- Running surface of a trolley caster: quiet, and no marks on vinyl or wood.
- Finished wheel: 75 mm across.
- It sits on a polypropylene core with a rim 53 mm across and 21 mm wide. In the rim's middle stands a rib, 62 mm across and 3.6 thick, with 24 through-holes of 2 mm on a 57 mm circle.
- Fork legs stand 27.7 mm apart; keep 2 mm free on each side, besides 0.3 mm of wheel float.
- Carries 350 N at up to 4 km/h and 500 N at rest, and climbs 3 mm door strips.
- Must stay on the core without creeping, even if it doesn't stick to it.
- Indoors, 0 to 40 °C, mopped floors. 500,000 a year.

A vulcanised rubber ring would need curing and then fitting over the rib. Thermoplastic rubber can be injected straight on to the core, where it flows through the 24 holes and sets as pegs. These hold it against creep and lifting without any adhesion.

It ends flush with the core's 21 mm faces, so the mould can shut on them. It is 6.5 mm deep over the rib and more than 10 beside it. Such a thick section takes about two minutes a shot. For 500,000 that is some 16,700 cavity-hours a year, so the mould needs several cavities.

The halves part in the middle of the running face, at a seam rib 1.2 mm wide. The face falls 0.7 mm from there to the edges, which are rounded to 2 mm.

Each side has three staggered rows of 80 pips. They are undercuts to a mould that opens along the axle, so they stand only 0.25 mm high with flanks of 25 degrees, and strip off the steel.

The model, in build123d:

```python
"""Tread. Moulded over the core, flush with its side faces."""

from math import radians, tan
from build123d import *

WHEEL_D = 75
WHEEL_W = 21
FORK_T, FORK_W = 2, 32
GUARD_T = 0.8
ENTRY = 0.3  # room to slide wheel and guards in between the legs, which the nut then draws shut
SLEEVE_L = FORK_W - 2 * FORK_T - ENTRY - 2 * GUARD_T  # between its shoulders
CORE_D, RECESS_D, DRAFT = 53, 38, 1
WEB_T, ROOT_R = 3.6, 0.7
BORE_D, HUB_D, FLOAT = 11, 16.5, 0.6
HUB_L = SLEEVE_L - FLOAT
SPOKE_N, SPOKE_T, SPOKE_Z = 12, 2.1, 11
POCKET_L, POCKET_W, POCKET_FLOOR = 10, 3, 2.6  # they core the rim out from its far side
RIB_D, RIB_R, KEY_N, KEY_D, KEY_R = 62, 1.2, 24, 2, 28.5  # a low rib, through whose holes the tread locks
CROWN_FALL, EDGE_R, SEAM_W, BAND_Z = 0.7, 2, 1.2, 7.8
PIP_D, PIP_H, PIP_SINK, PIP_SLOPE = 2.2, 0.25, 0.1, 25
PIP_N, PIP_ROWS = 80, (2, 4.2, 6.4)


def make_core():
    """Hub, web, spokes and a broad rim with a pierced rib; all of it draws along the axis."""
    face_z, hub_z, web_z = WHEEL_W / 2, HUB_L / 2, WEB_T / 2
    lean, rim_r = tan(radians(DRAFT)), (CORE_D + RECESS_D) / 4
    rim_lean = lean * (face_z - web_z)
    with BuildPart() as core:
        with BuildSketch(Plane.XZ) as section:
            Polygon((0, 0), (RIB_D / 2, 0), (RIB_D / 2, web_z), (CORE_D / 2 + rim_lean, web_z),
                    (CORE_D / 2, face_z), (RECESS_D / 2, face_z), (RECESS_D / 2 - rim_lean, web_z),
                    (HUB_D / 2 + lean * (hub_z - web_z), web_z), (HUB_D / 2, hub_z), (0, hub_z), align=None)
            fillet(section.vertices().group_by(Axis.Y)[1].sort_by(Axis.X)[:-1], ROOT_R)
            fillet(section.vertices().group_by(Axis.X)[-1].sort_by(Axis.Y)[-1], RIB_R)
        revolve(axis=Axis.Z)
        inner_r, outer_r = HUB_D / 2 - ROOT_R, RECESS_D / 2 + ROOT_R
        with BuildSketch():
            with PolarLocations(rim_r, SPOKE_N):
                Rectangle(rim_r - BORE_D / 2, SPOKE_T, align=(Align.MAX, Align.CENTER))
        spokes = extrude(amount=SPOKE_Z, taper=DRAFT / 2, mode=Mode.PRIVATE)
        with BuildSketch(Plane.XZ):  # the spokes fall from the hub to the web
            Polygon((inner_r, 0), (outer_r, 0), (inner_r, SPOKE_Z), align=None)
        add(spokes & revolve(axis=Axis.Z, mode=Mode.PRIVATE))
        mirror(about=Plane.XY)
        with BuildSketch(Plane.XY.offset(-face_z)):
            with PolarLocations(rim_r, SPOKE_N, start_angle=180 / SPOKE_N):
                SlotOverall(POCKET_L, POCKET_W, rotation=90)
        extrude(amount=WHEEL_W - POCKET_FLOOR, taper=DRAFT / 2, mode=Mode.SUBTRACT)
        Hole(BORE_D / 2)
        with PolarLocations(KEY_R, KEY_N):
            Hole(KEY_D / 2)
    return core.part


def tread_radius(z):
    """The running face falls away from the seam to the edges."""
    return WHEEL_D / 2 - PIP_H - CROWN_FALL * abs(z) / (WHEEL_W / 2)


def tyre():
    """The tread's smooth outside, solid to the axis."""
    face_z, seam_z = WHEEL_W / 2, SEAM_W / 2
    with BuildPart() as form:
        with BuildSketch(Plane.XZ) as section:
            Polygon((0, 0), (WHEEL_D / 2, 0), (WHEEL_D / 2, seam_z - PIP_H / 2), (tread_radius(seam_z), seam_z),
                    (tread_radius(BAND_Z), BAND_Z), (tread_radius(BAND_Z) + PIP_H, BAND_Z + PIP_H),
                    (tread_radius(face_z) + PIP_H, face_z), (0, face_z), align=None)
            fillet(section.vertices().group_by(Axis.Y)[-1].sort_by(Axis.X)[-1], EDGE_R)
            mirror(about=Plane.XZ)
        revolve(axis=Axis.Z)
    return form.part


def pips(side):
    """The band of pips on one side (1 or -1) of the seam; each row is staggered by half a step."""
    with BuildPart() as pip:
        with BuildSketch(Plane.YZ.offset(-PIP_SINK)):
            RegularPolygon(PIP_D / 2, 6, major_radius=False)
        extrude(amount=PIP_SINK + PIP_H, taper=90 - PIP_SLOPE)
    return [Rot(Z=(k + row / 2 + 0.25) * 360 / PIP_N) * Pos(tread_radius(z), 0, side * z) * pip.part
            for row, z in enumerate(PIP_ROWS) for k in range(PIP_N)]


grip = pips(1) + pips(-1)
with BuildPart() as tread:
    add(tyre())
    Cylinder(CORE_D / 2 - ROOT_R, WHEEL_W, mode=Mode.SUBTRACT)
    add(make_core(), mode=Mode.SUBTRACT)
    add(grip)

result = tread.part
```
